We need a panel that holds four cable sockets on a gantry robot's column and closes the hand hole behind them. Take the hole's centre as datum. The hole is 90 mm in diameter, in a flat column face 168 mm wide with an 8 mm wall. A second, identical panel sits 160 mm above.

Each socket has an M25 x 1.5 thread, 16 mm long, behind a hexagon 34 mm across flats. The thread and its wires must go into the hole. The electrician wants to fit and wire all four sockets before the panel goes on, and to take it off again for repairs. Expect dry workshop air and the pull of hands on plugs. We build 40 a year.

Four sockets have to share one 90 mm hole. At ±22 mm their threads reach 22 x √2 + 12.5 = 43.6 mm from the centre, so they just pass inside its 45 mm radius. The 44 mm pitch also leaves room between the hexagons, which measure 39 mm over their corners.

The plate is 6 mm S235, laser-cut, then drilled and tapped in a jig. Six millimetres gives each socket four turns of thread, so no loose nuts are needed behind it. The outline is 140 mm square: it covers the hole, lies on the column's flat and leaves 20 mm to the next panel. Four 6.6 mm holes at ±58 mm take M6 screws into the column wall, well outside the hand hole. With these out, the whole panel comes away with its wiring. It is painted like the column.

The part in FreeCAD (millimetres):

```python
"""Socket plate. Its sockets are fitted and wired outside the column."""

import FreeCAD as App
import Part
from FreeCAD import Vector

THIN = 6
CLEAR = {6: 6.6, 8: 9, 10: 11, 12: 13.5, 16: 17.5, 20: 22}  # ISO 273 clearance holes


def four(x, y):
    return [(i * x, j * y) for i in (-1, 1) for j in (-1, 1)]


SOCKET_PLATE = 140
SOCKET_THREAD, SOCKET_AT, SOCKET_SCREWS = 25, 22, four(58, 58)


def drill(shape, points, diameter, depth):
    """Holes that run up from the XY plane."""
    return shape.cut([Part.makeCylinder(diameter / 2, depth, Vector(x, y, 0)) for x, y in points])


def slab(width, length, thickness, radius=5):
    box = Part.makeBox(width, length, thickness, Vector(-width / 2, -length / 2, 0))
    corners = [
        e for e in box.Edges
        if abs(e.Vertexes[0].Z - e.Vertexes[1].Z) > thickness / 2
    ]
    return box.makeFillet(radius, corners)


piece = slab(SOCKET_PLATE, SOCKET_PLATE, THIN)
piece = drill(piece, four(SOCKET_AT, SOCKET_AT), SOCKET_THREAD, THIN)
piece = drill(piece, SOCKET_SCREWS, CLEAR[6], THIN)

result = piece
Part.show(result)
```
